In a nail clipper, this piece carries the pull from a thumb lever down to the lower jaw. Measure everything up from the face on which the jaw rests.

The jaw is a steel leg, tilted 4° at rest, with a hole 7.0 × 7.3 mm; what bears under it may be 12 mm across and 2 mm thick. Above come a second 7.0 mm hole in the upper jaw and a 7.0 mm bore in the plastic handle, whose top is at 13.65 mm. The lever's 3 mm cross pin has its axis at 17.45 mm, in a fork 7.1 mm wide. The lever swings over the top, so keep within 7 mm of the pin's axis there.

The piece turns freely and slides 1.8 mm at each cut. The pull is 270 N normally and 540 N at worst, in damp bathrooms. Yearly need: 200,000.

A headed pin suits the pull and the quantity: stainless 420 wire, cold headed, cross drilled, hardened and blackened. The 6.75 mm shank leaves 0.25 mm of play in the 7 mm holes and 0.35 mm in the fork.

The foot is 10 mm across and 1.5 mm thick, about 1.5 times the shank, which heads easily. It overlaps the jaw's hole all round, and a 0.25 mm radius relieves its root.

The eye is 3.2 mm, to let the 3 mm pin turn. Its centre is 0.1 mm below the pin's axis, since the post hangs with the top of the eye on the pin. Beside the eye 15 mm² of steel remains, so 540 N gives 36 MPa. The top is a dome that ends 6.4 mm above the pin, inside the lever's swing.

CAD program (CadQuery, mm):

```python
"""Post. The origin lies under its foot, 1.5 mm below the face on which the jaw rests."""

from math import cos, radians, tan
import cadquery as cq

FOLD_R, FOLD_Y = 3.2, 20.2  # outside of the fold; shut, the legs are parallel and the edges meet in the middle
OPEN = 4  # degrees between the legs at rest
BODY_T = 5.5
POST_D, POST_TOP = 6.75, 10.2  # its top, above the body; a headed dome has no seam across it
FOOT_D, FOOT_T, FOOT_R = 10, 1.5, 0.25
EYE_D = 3.2  # the cross pin turns in it
PIN_H = 3.8
PIN_D = 3
SAG = FOLD_R / cos(radians(OPEN)) - FOLD_R + (FOLD_Y + FOOT_D / 2 - FOOT_R) * tan(radians(OPEN))  # of the lower leg, at the rim of the post's foot
CUTTER_Z = FOOT_T + SAG + 2 * FOLD_R
BODY_Z = CUTTER_Z + BODY_T
PIN_Z = BODY_Z + PIN_H
EYE_Z = PIN_Z - (EYE_D - PIN_D) / 2
DOME_Z = BODY_Z + POST_TOP - POST_D / 2

post = (
    cq.Workplane("XY")
    .circle(FOOT_D / 2)
    .extrude(FOOT_T)
    .faces(">Z")
    .workplane()
    .circle(POST_D / 2)
    .extrude(DOME_Z - FOOT_T)
    .edges("%CIRCLE and (not >Z)")
    .fillet(FOOT_R)
)
post = post.union(cq.Workplane("XY", origin=(0, 0, DOME_Z)).sphere(POST_D / 2, angle1=0))

# The eye hangs on the cross pin
eye = cq.Workplane("XZ", origin=(0, 0, EYE_Z)).circle(EYE_D / 2).extrude(POST_D, both=True)

result = post.cut(eye)
```
